This piece joins a crank to the arm of a toy robot, and in the kit's walking robots it stands as a leg, so it should look like one, with a knee and a foot. Its two eyes, 49 mm apart, turn on pins of 4.6 mm in a gap of 6.0 mm between the crank's face and the pin heads, and carry up to 1.8 N in push or pull at mid-stroke, at 65 turns a minute. At the foot, around the arm's pin, it must plug into two 4.0 mm sockets 13 mm apart and 5.5 mm deep, and it should accept the kit's 4.0 mm pins along its length; the yearly need is 400,000.

Only the two eyes matter to the mechanism, and the shape between them can follow the leg. The eyes are 4.85 mm for 0.25 mm of play, and the link is 5.5 mm thick in its 6.0 mm gap.

The knee stands 10.5 mm off the line between the eyes. That offset bends the link with 1.8 N x 10.5 mm = 19 N·mm, about 0.5 MPa in the 6.6 mm wide shin, so the bend costs little in strength. Five 4.0 mm holes take kit pins, at the knee, the ankle, the toe and two near the crank.

The foot surrounds the upper eye and carries two studs of 3.95 mm, 5 mm long and 13 mm apart, to suit the sockets in size and place. Two plain studs would not hold there: they are 0.05 mm loose in the 4.0 mm sockets and can slide out. So the stud at the toe has four round ribs over its last 3 mm, 4.06 mm across their crests, on a core of 3.8 mm, and grips by 0.06 mm; the other stays plain. That grip is finer than the moulding tolerance, so the steel of the ribs is tuned to the sockets at the first shots. ABS is moulded with the parting plane at mid-thickness, through the studs and two of the ribs, so they need no side cores. Shallow pockets on both faces thin the shank and shin.

The part in CadQuery (millimetres):

```python
"""Link. The bent link, a leg with a studded foot in the walking builds: crank pin at the origin, arm pin at y = LINK_L."""

import math
import cadquery as cq

HOLE = 4.0  # every socket
PIN = 3.95  # the plain part of a pin in a socket
FIT = 0.06  # interference over the round ribs; their steel is tuned to the sockets at the first shots
GRIP = 3.0  # the ribbed length of a stud
RELIEF = 0.2  # play between the ribs
RIB_R, RIB_TOP = 0.98, 0.02  # a round rib's radius, and what comes off its crest, so that it bears on a land
PLAY = 0.25  # play of an eye on its pin, in diameter
LEAD = 0.4  # lead-in chamfer
LINK_T = 5.5
LINK_L, LINK_W, KNEE_D, SHIN_W = 49, 7.6, 9, 6.6
LINK_BEND, LINK_THIRD, LINK_KNEE, LINK_ANKLE = (1.5, 7), (-1.5, 13), (-10.5, 29), (-5.5, 42.5)
FOOT_ANGLE, TOE_HOLE = 19, 14
FOOT = ((5, 4.3), (-18.5, 4.3), (-18.5, -3.7), (-9, -4), (-3, -7), (2, -7.5), (5.5, -2))
STUD_AT, STUD_L = (-14, -1), 5
LINK_JOURNAL = 4.6
LINK_EYE = LINK_JOURNAL + PLAY


def polar(r, angle, centre=(0, 0)):
    return centre[0] + r * math.cos(math.radians(angle)), centre[1] + r * math.sin(math.radians(angle))


def bearing(a, b):
    return math.degrees(math.atan2(b[1] - a[1], b[0] - a[0]))


def level(z):
    return cq.Workplane("XY", origin=(0, 0, z))


def discs(d, centres, z):
    return level(z).pushPoints(centres).circle(d / 2)


def slot(a, b, width, z):
    centre = ((a[0] + b[0]) / 2, (a[1] + b[1]) / 2)
    return level(z).pushPoints([centre]).slot2D(math.dist(a, b) + width, width, bearing(a, b))


def turned(profile):
    """A half section of (radius, z) points, revolved about z."""
    return cq.Workplane("XZ").polyline(profile).close().revolve(360, (0, 0, 0), (0, 1, 0))


def sockets(body, d, centres, z0, z1, lead=LEAD):
    """Cuts straight holes from z0 to z1, with a lead-in at both ends."""
    r = d / 2
    pin = turned([(0, z0), (r + lead, z0), (r, z0 + lead), (r, z1 - lead), (r + lead, z1), (0, z1)])
    for x, y in centres:
        body = body.cut(pin.translate((x, y, 0)))
    return body


def on_foot(point):
    return polar(math.hypot(*point), bearing((0, 0), point) + FOOT_ANGLE, (0, LINK_L))


def ribbed_stud(place):
    """A stud that starts 1 mm inside the foot, and grips its socket by four round ribs at its end."""
    core, crest, tip = (HOLE - RELIEF) / 2, (HOLE + FIT) / 2, STUD_L + 1
    root = tip - GRIP
    stud = level(root).circle(core).extrude(GRIP)
    for angle in (0, 90, 180, 270):
        stud = stud.union(discs(2 * RIB_R, [polar(crest + RIB_TOP - RIB_R, angle)], root).extrude(GRIP))
    stud = stud.intersect(
        turned([(0, root), (crest, root), (crest, tip - 0.8), (core - 0.05, tip - 0.3), (core - 0.3, tip), (0, tip)])
    )
    stud = stud.union(level(0).circle(PIN / 2).extrude(root))
    return cq.Workplane(obj=stud.val().moved(cq.Location(place)))


mid, heading = LINK_T / 2, bearing((0, 0), LINK_BEND)
crank_end = cq.Plane(origin=(*polar(1.5, heading), -mid), xDir=(*polar(1, heading), 0), normal=(0, 0, 1))
foot = level(-mid).polyline([on_foot(p) for p in FOOT]).close().extrude(LINK_T).edges("|Z").fillet(1)
link = (
    cq.Workplane(crank_end)
    .rect(11.6, LINK_W + 0.4)
    .extrude(LINK_T)
    .edges("|Z")
    .fillet(1.2)
    .union(slot(LINK_BEND, LINK_KNEE, LINK_W, -mid).extrude(LINK_T))
    .union(discs(KNEE_D, [LINK_KNEE, LINK_BEND], -mid).extrude(LINK_T))
    .union(slot(LINK_KNEE, LINK_ANKLE, SHIN_W, -mid).extrude(LINK_T))
    .union(discs(LINK_W, [LINK_ANKLE], -mid).extrude(LINK_T))
    .union(foot)
    .faces("|Z")
    .edges()
    .chamfer(LEAD)
)

# the toe's stud grips, with two of its ribs on the parting plane; the heel's is plain
toe, heel = [
    cq.Plane(origin=(*on_foot((x, FOOT[0][1] - 1)), 0), xDir=(0, 0, 1), normal=(*polar(1, 90 + FOOT_ANGLE), 0))
    for x in STUD_AT
]
link = link.union(ribbed_stud(toe)).union(cq.Workplane(heel).circle(PIN / 2).extrude(STUD_L + 1))

shank, shin = bearing(LINK_KNEE, LINK_THIRD), bearing(LINK_KNEE, LINK_ANKLE)
for z, depth in ((-mid, 1.5), (mid, -1.5)):
    link = link.cut(slot(polar(5.5, shank, LINK_KNEE), polar(13, shank, LINK_KNEE), 3.6, z).extrude(depth))
    link = link.cut(slot(polar(5.3, shin, LINK_KNEE), polar(9.2, shin, LINK_KNEE), 3.2, z).extrude(depth))

link = sockets(link, LINK_EYE, [(0, 0), (0, LINK_L)], -mid, mid, 0.2)
link = sockets(link, HOLE, [LINK_BEND, LINK_THIRD, LINK_KNEE, LINK_ANKLE, on_foot((-TOE_HOLE, 0))], -mid, mid)

result = link
```
